A quadcopter's battery is changed by hand from below, with the body closed. The part asked for holds it in the floor and shields it from what lies above. 200 a year.

Datum: centre of the floor's opening, on the floor's underside; y to the tail, z up, mm.
- Floor: 3.2 thick, opening 41.4 × 112.4. Behind it the floor is also open, 24 wide and as far as y 77, so that the battery's leads can pass down. Holes for 2.9 tapping screws, driven from below, at (±25, −31) and (±25, 47).
- Battery: 105 long, 34 wide, 22 high, 175 g, with a 1 thick pad on top. Two thick leads leave its rear end.
- Two straps, 16 × 1, go round the pack at y ±28.5 and must hold it up.
- Accessory screws come down to z 24 from the lid.
- The side walls' inner faces are at x ±32.
- In a hard landing the pack pulls down with 12 N, and it must not slide in a crash.

The bay is a box that opens downward, 37 × 108 mm inside, so the pack has 1.5 mm of play all round and the end walls stop it sliding. The roof's top is at z 22.2, below the accessory screws. That leaves 20.2 mm of depth, so pack and pad stand 2.8 mm out of the floor, where fingers can grip them.

The straps pass through 18 × 1.5 mm slots at the roof's edges and close under the pack, so the roof carries its weight. A 24 mm wide gap in the rear wall lets the leads out.

I print it in PA12 powder with 2 mm walls. At 200 a year that avoids a mould, and the side bosses and slots cost no extra tooling. The walls reach down through the floor, while the four bosses rest on its top face. They are 7 mm across and 7.5 mm high, with 2.3 mm pilot holes for the screws from below. A small chamfer at the mouth eases the pack in.

The part in OpenSCAD (millimetres):

```openscad
// Battery bay. A box that opens downward through the floor: its roof shields the pack, its ends stop it..

$fn = 96;
eps = 0.01;

LEG_H = 80;
ARM_T = 4;
BASE_T = 3.2;
WALL_H = 25;
ARM_TOP = LEG_H + ARM_T;
FLOOR = ARM_TOP + BASE_T;
LID_Z = FLOOR + WALL_H;
LEAD_IN = 0.3;
WALL = 2;
BATTERY_L = 105;
BATTERY_W = 34;
BATTERY_Y = -13;
BAY_W = BATTERY_W + 3;
BAY_L = BATTERY_L + 3;
BAY_R = 1;
BAY_HEADROOM = 6;  // between the bay's roof and the lid, for accessories' screws and straps
BAY_BOSS_X = 25;
BAY_BOSS_Y = [-44, 34];
BAY_BOSS_D = 7;
BAY_BOSS_H = 7.5;
BAY_PILOT = 2.3;
LEAD_WELL = [24, 64];
STRAP_SLOT = 18;
STRAP_Y = [BATTERY_Y - 28.5, BATTERY_Y + 28.5];
ROOF_Z = LID_Z - BAY_HEADROOM - WALL;

roof = ROOF_Z - ARM_TOP;
chamfer = 2 * LEAD_IN;

// Hull of the children, placed at the corner centres of a rounded rectangle.
module hull_corners(w, l, r) {
    hull()
        for (x = [-1, 1], y = [-1, 1])
            translate([x * (w / 2 - r), y * (l / 2 - r), 0])
                children();
}

module shell() {
    r = BAY_R + WALL;
    hull_corners(BAY_W + 2 * WALL, BAY_L + 2 * WALL, r) {
        cylinder(h = chamfer, r1 = r - chamfer, r2 = r);
        translate([0, 0, chamfer])
            cylinder(h = roof + WALL - chamfer, r = r);
    }
}

module cavity() {
    translate([0, 0, -eps]) {
        hull_corners(BAY_W, BAY_L, BAY_R)
            cylinder(h = roof + eps, r = BAY_R);
        // chamfer around the opening
        hull_corners(BAY_W, BAY_L, BAY_R)
            cylinder(h = chamfer + eps, r1 = BAY_R + chamfer + eps, r2 = BAY_R);
    }
}

module bosses() {
    difference() {
        translate([0, 0, BASE_T])
            linear_extrude(BAY_BOSS_H)
                difference() {
                    for (y = BAY_BOSS_Y)
                        hull()
                            for (side = [1, -1])
                                translate([side * BAY_BOSS_X, y - BATTERY_Y])
                                    circle(d = BAY_BOSS_D);
                    square([BAY_W + WALL, BAY_L], center = true);
                }
        for (side = [1, -1], y = BAY_BOSS_Y)
            translate([side * BAY_BOSS_X, y - BATTERY_Y, BASE_T - eps]) {
                cylinder(h = BAY_BOSS_H + 2 * eps, d = BAY_PILOT);
                // The edges at which screws enter these holes.
                cylinder(h = LEAD_IN + eps, r1 = BAY_PILOT / 2 + LEAD_IN + eps, r2 = BAY_PILOT / 2);
            }
    }
}

union() {
    difference() {
        shell();
        cavity();
        // for the pack's leads
        translate([-LEAD_WELL[0] / 2, BAY_L / 2 - 1.5 * WALL, -eps])
            cube([LEAD_WELL[0], 3 * WALL, roof + eps]);
        // for the straps
        for (side = [1, -1], y = STRAP_Y)
            translate([side * (BAY_W + BATTERY_W) / 4, y - BATTERY_Y, roof + WALL / 2])
                cube([(BAY_W - BATTERY_W) / 2, STRAP_SLOT, WALL + 2 * eps], center = true);
    }
    bosses();
}
```
